A servo reads its own angle through this link between the output gear and a potentiometer. Any lost motion becomes steering error, so there must be none when the direction reverses. Torque is only the sensor's friction.

From the lower end of the gear's hollow shaft (z = 0, up into the shaft) there is a D-shaped socket: 4.5 mm diameter with its flat 1.95 mm from centre, between z 4 and 7. Below z 4 it is 0.12 mm wider all round. Above z 7 lies an empty 3.4 mm core.

The potentiometer's shaft comes up blind from below to z 3.5. It is 3 mm in diameter, with a flat 1.1 mm from its centre. The two axes may be slightly out of line, and the sensor's bearing must not be strained. 20,000 a year.

Both ends have to be tight, yet the part must give a little. Acetal does that, and a moulding gets both D shapes in one shot.

Outside it is a D of 4.6 mm, 0.1 over the socket, so its top 3 mm presses in. Lower down it has 0.07 mm of room and can lean with any run-out. At 6.8 mm long, its mouth sits at z 0.2. The shaft's tip ends below the pressed zone, so the press fit does not close the bore on it.

The bore is 2.94 mm, 0.06 tight on the shaft. Two small beads stand 0.1 mm off its flat and press 0.04 mm into the shaft's flat, which takes up play in both directions. A funnel at the mouth guides the shaft in.

A 0.8 mm roof closes the top. The gate sits in its middle, where the stub stands free in the gear's core and the sides stay smooth.

CAD program (build123d, mm):

```python
"""Coupler. Here z = 0 is its mouth, which sits at z 0.2 in the gear's shaft."""

from build123d import *

LEAD_IN = 0.3
SOCKET_D = 4.5
SOCKET_FLAT = 1.95
COUPLER_L = 6.8
COUPLER_PRESS = 0.1
COUPLER_ROOF = 0.8  # closes the upper end and takes the gate, whose stub stands free in the output gear's core
POT_PRESS = 0.06  # the bore is this tight on the potentiometer's shaft, and still grips when it is moulded 0.05 over
BEAD_Y, BEAD_R, BEAD_H, BEAD_GRIP = 0.65, 0.25, 0.1, 0.04  # two beads press on the shaft's flat, so that nothing is lost at a reversal
POT_SHAFT_D = 3
POT_FLAT = 1.1


def flatted(d, flat):
    """A round with one flat, on -x."""
    with BuildSketch(mode=Mode.PRIVATE) as section:
        Circle(d / 2)
        with Locations((-flat, 0)):
            Rectangle(d, d, align=(Align.MAX, Align.CENTER), mode=Mode.SUBTRACT)
    return section.sketch


def coupler_bore():
    """The way of the potentiometer's shaft: a funnel, then a blind D whose flat stands back behind two beads."""
    with BuildPart(mode=Mode.PRIVATE) as bore:
        with BuildSketch():
            add(flatted(POT_SHAFT_D - POT_PRESS, POT_FLAT + BEAD_H - BEAD_GRIP))
            with Locations(*[(BEAD_GRIP - POT_FLAT - BEAD_R, side * BEAD_Y) for side in (1, -1)]):
                Circle(BEAD_R, mode=Mode.SUBTRACT)
        extrude(amount=COUPLER_L - COUPLER_ROOF)
        with BuildSketch():
            add(flatted(POT_SHAFT_D + 2 * LEAD_IN, POT_FLAT + LEAD_IN))
        extrude(amount=3 * LEAD_IN, taper=30)
    return bore.part


with BuildPart() as coupler:
    with BuildSketch():
        add(flatted(SOCKET_D + COUPLER_PRESS, SOCKET_FLAT + COUPLER_PRESS / 2))
    extrude(amount=COUPLER_L - LEAD_IN)
    extrude(coupler.faces().sort_by(Axis.Z)[-1], amount=LEAD_IN, taper=30)
    add(coupler_bore(), mode=Mode.SUBTRACT)

result = coupler.part
```
